A rover's gripper rolls on a hollow spindle in two ball bearings. The spindle is pressed through both from the front, and the front bearing's inner ring needs backing while that happens.

1. Bearings: 20 × 32 × 7 mm, 17 mm apart. Their inner rings' faces end at 23.8 mm diameter, with seals just beyond.
2. Spindle: 20.01 mm, with a 0.6 mm lead-in chamfer.
3. Between the outer rings lies a tube of 28 mm bore, 17 ±0.03 mm long, which can shift 0.1 mm off the axis.
4. Pressing takes up to 1 kN a ring. It must pass from inner ring to inner ring, never through the balls. A press tube under the rear inner ring takes it from there.
5. Before the spindle enters, nothing else holds the part central.
6. In use it turns with the spindle and must touch nothing that stands still.
7. Quantity: one a year.

Two diameters resolve the conflict between centring and clearance. The body is 27.4 mm, so the surrounding tube holds it within 0.4 mm of the axis until the spindle arrives. The spindle's 0.6 mm chamfer and the spacer's own 0.4 mm one take up that error.

The last 2 mm at each end step down to 23.4 mm. The ends bear on the inner rings alone, and the body stays 2 mm off the seals. About 87 mm² of face carries 1 kN at 12 MPa.

The bore is 20.1 mm. Once the spindle is in, the body runs at least 0.15 mm clear of the tube.

It is turned from 6061 tube. Its second end is faced to the measured length of the outer tube, within 0.01 mm. Made separately to 17 ±0.03 mm, the two could differ by 0.06 mm and clamp the balls.

The model, in CadQuery:

```python
"""Inner spacer."""

import cadquery as cq

EDGE = 0.4  # chamfer of turned edges
LEAD_IN = 0.6  # chamfer where a bearing, seal or spigot enters
BEARINGS = {"608": (8, 22, 7), "8x22x11": (8, 22, 11), "7002": (15, 32, 9), "6804": (20, 32, 7), "6906": (30, 47, 9), "6810": (50, 65, 7)}  # ISO 15: bore, outside, width
BLOCK_X = (-11, 22)
BLOCK_LIP = 2
SPINDLE_SHOULDER = 23.4
INNER_SPACER_D, INNER_SPACER_NOSE = 27.4, 2  # the outer spacer's bore centres it until the spindle is in; its ends touch the inner rings only

ROLL_BORE, _, ROLL_BEARING_W = BEARINGS["6804"]
ROLL_BEARINGS_X = (BLOCK_X[0] + BLOCK_LIP, BLOCK_X[1] - ROLL_BEARING_W)
ROLL_SPACER_L = ROLL_BEARINGS_X[1] - ROLL_BEARINGS_X[0] - ROLL_BEARING_W


def make_inner_spacer():
    """It backs the front bearing's inner ring while the spindle is pressed in, against a tube under the rear one's."""
    collar = (
        cq.Workplane("XY", origin=(0, 0, INNER_SPACER_NOSE))
        .circle(INNER_SPACER_D / 2)
        .extrude(ROLL_SPACER_L - 2 * INNER_SPACER_NOSE)
        .edges("%CIRCLE")
        .chamfer(LEAD_IN)
    )
    return (
        cq.Workplane("XY")
        .circle(SPINDLE_SHOULDER / 2)
        .extrude(ROLL_SPACER_L)
        .union(collar)
        .faces(">Z")
        .workplane()
        .hole(ROLL_BORE + 0.1)
        .faces("<Z or >Z")
        .edges(cq.selectors.RadiusNthSelector(0))
        .chamfer(EDGE)
    )


result = make_inner_spacer()
```
